- Carries the mail in an outdoor steel mailbox and ties the box to its post.
- Datum: the lower edge of the side walls, mid-box.
- Side walls: 310.7 mm apart inside; six 3.2 mm rivets each at height 8, pitch 84.
- End panels: inside faces 492.2 apart. Their side flanges run 20 mm inward along the walls, measured from outer faces 496 apart. The front panel also has a 1.9 mm flange lying along the datum.
- Rear hinge: six rivets at height 8, pitch 50.8, through the rear panel into this part.
- Post plate below: 254 wide × 312 long, 8 thick, to be hidden from the side; four M10 bolts on 101.6 × 254.
- The rear opening starts at height 36.
- Loads: 200 N of mail; in a gust, 830 N comes down through one wall.
- Rain gets in, and mail must stay out of it. 1,500 yearly.

The walls and the rear hinge are riveted on from three sides, so the floor is a pan with its flanges turned down, four in all. Its top is at 24 mm, which hides the post plate and leaves a 12 mm sill below the rear opening. The side flanges are 454 mm long and the end ones 290, to clear the panels' flanges. The front flange stops 3 mm above the datum, over the panel's own.

The material is 3.4 mm galvanised steel. Between post plate and wall it spans 28 mm: 830 N × 28 / (312 × 3.4² / 6) = 39 MPa. In 1.9 mm sheet this would be 124, too near the yield of 140.

Eleven ribs, 3.2 mm high, hold mail off the wet. They leave the sheet flat around the bolts. Four 6.4 mm drains lie near the corners, outside the post plate. A turret punch makes holes and ribs in one setting, the ribs with 45° walls; then the flanges are bent and the pan is powder coated.

CAD program (FreeCAD, mm):

```python
"""Floor."""

import math

import FreeCAD as App
import Part
from FreeCAD import Vector

T10, T14 = 3.4, 1.9  # 10 and 14 gauge
COAT = 0.2  # powder on two faces
BOLT_X, BOLT_Y = 101.6, 254  # the 4 x 10 inch mailbox post pattern, at the ground and under the box
BOLT_HOLE = 11  # for M10 or 3/8 inch bolts
BOX_W = 317.5
BODY_D = 496
INNER_W = BOX_W - 2 * T10
FIT = 0.3
PANEL_W = INNER_W - 2 * FIT
PANEL_FLANGE = 20
FLOOR_Z, FLOOR_NOSE = 24, 21  # top of the floor, and depth of its front flange
FLOOR_L, FLOOR_FLANGE_L, FLOOR_END_W = BODY_D - 2 * (T14 + FIT), BODY_D - 2 * PANEL_FLANGE - 2, 290
RIB_L, RIB_W, RIB_H, RIB_PITCH = 220, 6, 3.2, 25.4
RIB_YS = [i * RIB_PITCH for i in range(-8, 9) if abs(i) not in (4, 5, 6)]  # the floor stays flat round the bolts
DRAIN_D, DRAIN_IN = 6.4, 25
RIVET_D, RIVET_N = 3.2, 6
RIVET_HOLE = RIVET_D + 0.2 + COAT  # all rivets are set after coating
FLOOR_RIVET_Z = 8
FLOOR_RIVET_PITCH = 84
RIVET_ROW = [i - (RIVET_N - 1) / 2 for i in range(RIVET_N)]
FLOOR_RIVET_YS = [i * FLOOR_RIVET_PITCH for i in RIVET_ROW]
FLOOR_RIVETS = [(y, FLOOR_RIVET_Z) for y in FLOOR_RIVET_YS]
HINGE_RIVET_PITCH = 50.8  # the hinge's stock pitch of 2 inches
HINGE_RIVETS = [(i * HINGE_RIVET_PITCH, FLOOR_RIVET_Z) for i in RIVET_ROW]

X, Y, Z = Vector(1, 0, 0), Vector(0, 1, 0), Vector(0, 0, 1)


def bent(across, width, left=0, right=0, t=T10):
    """The section of a sheet that is bent down at both sides, to the heights left and right."""
    x, r = width / 2, 2 * t  # r is the outer bend radius, the inner one is t

    def point(u, z):
        return across * u + Z * z

    def line(a, b):
        return Part.LineSegment(point(*a), point(*b)).toShape()

    def bend(side, radius):
        u, z = side * (x - r), FLOOR_Z - r
        d = radius * math.sqrt(0.5)
        return Part.Arc(point(u + side * radius, z), point(u + side * d, z + d), point(u, z + radius)).toShape()

    edges = [
        line((-x, left), (-x, FLOOR_Z - r)),
        bend(-1, r),
        line((-x + r, FLOOR_Z), (x - r, FLOOR_Z)),
        bend(1, r),
        line((x, FLOOR_Z - r), (x, right)),
        line((x, right), (x - t, right)),
        line((x - t, right), (x - t, FLOOR_Z - r)),
        bend(1, r - t),
        line((x - r, FLOOR_Z - t), (-x + r, FLOOR_Z - t)),
        bend(-1, r - t),
        line((-x + t, FLOOR_Z - r), (-x + t, left)),
        line((-x + t, left), (-x, left)),
    ]
    return Part.Face(Part.Wire(edges))


floor = bent(X, PANEL_W).translated(Y * (-FLOOR_FLANGE_L / 2)).extrude(Y * FLOOR_FLANGE_L)
ends = bent(Y, FLOOR_L, left=FLOOR_Z - FLOOR_NOSE).translated(X * (-FLOOR_END_W / 2)).extrude(X * FLOOR_END_W)
floor = floor.fuse(ends).removeSplitter()

# ribs keep the mail dry
rib_x, rib_r = (RIB_L - RIB_W) / 2, RIB_W / 2
rib_section = Part.makePolygon([
    Vector(-rib_x, -rib_r - RIB_H, 0),
    Vector(-rib_x, rib_r + RIB_H, 0),
    Vector(-rib_x, rib_r, RIB_H),
    Vector(-rib_x, -rib_r, RIB_H),
    Vector(-rib_x, -rib_r - RIB_H, 0),
])
rib = Part.Face(rib_section).extrude(X * (2 * rib_x))
rib_end = Part.makeCone(rib_r + RIB_H, rib_r, RIB_H, Vector(0, 0, 0), Z, 180)
rib_end = rib_end.rotated(Vector(0, 0, 0), Z, -90).translated(X * rib_x)
rib = rib.multiFuse([rib_end, rib_end.rotated(Vector(0, 0, 0), Z, 180)]).removeSplitter()
ribs = [rib.translated(Vector(0, y, FLOOR_Z)) for y in RIB_YS]
floor = floor.multiFuse(ribs).removeSplitter()
floor = floor.cut([r.translated(Vector(0, 0, -T10)) for r in ribs])

corners = [(i, j) for i in (-0.5, 0.5) for j in (-0.5, 0.5)]
bolt_holes = [
    Part.makeCylinder(BOLT_HOLE / 2, 2 * FLOOR_Z, Vector(i * BOLT_X, j * BOLT_Y, 0))
    for i, j in corners
]
drains = [
    Part.makeCylinder(
        DRAIN_D / 2,
        2 * FLOOR_Z,
        Vector(i * (INNER_W - 2 * DRAIN_IN), j * (FLOOR_L - 2 * DRAIN_IN), 0),
    )
    for i, j in corners
]
side_rivets = [Part.makeCylinder(RIVET_HOLE / 2, 2 * BOX_W, Vector(-BOX_W, y, z), X) for y, z in FLOOR_RIVETS]
rear_hinge_holes = [Part.makeCylinder(RIVET_HOLE / 2, FLOOR_L, Vector(x, 0, z), Y) for x, z in HINGE_RIVETS]
floor = floor.cut(bolt_holes).cut(drains).cut(side_rivets).cut(rear_hinge_holes)

result = floor
Part.show(result)
```
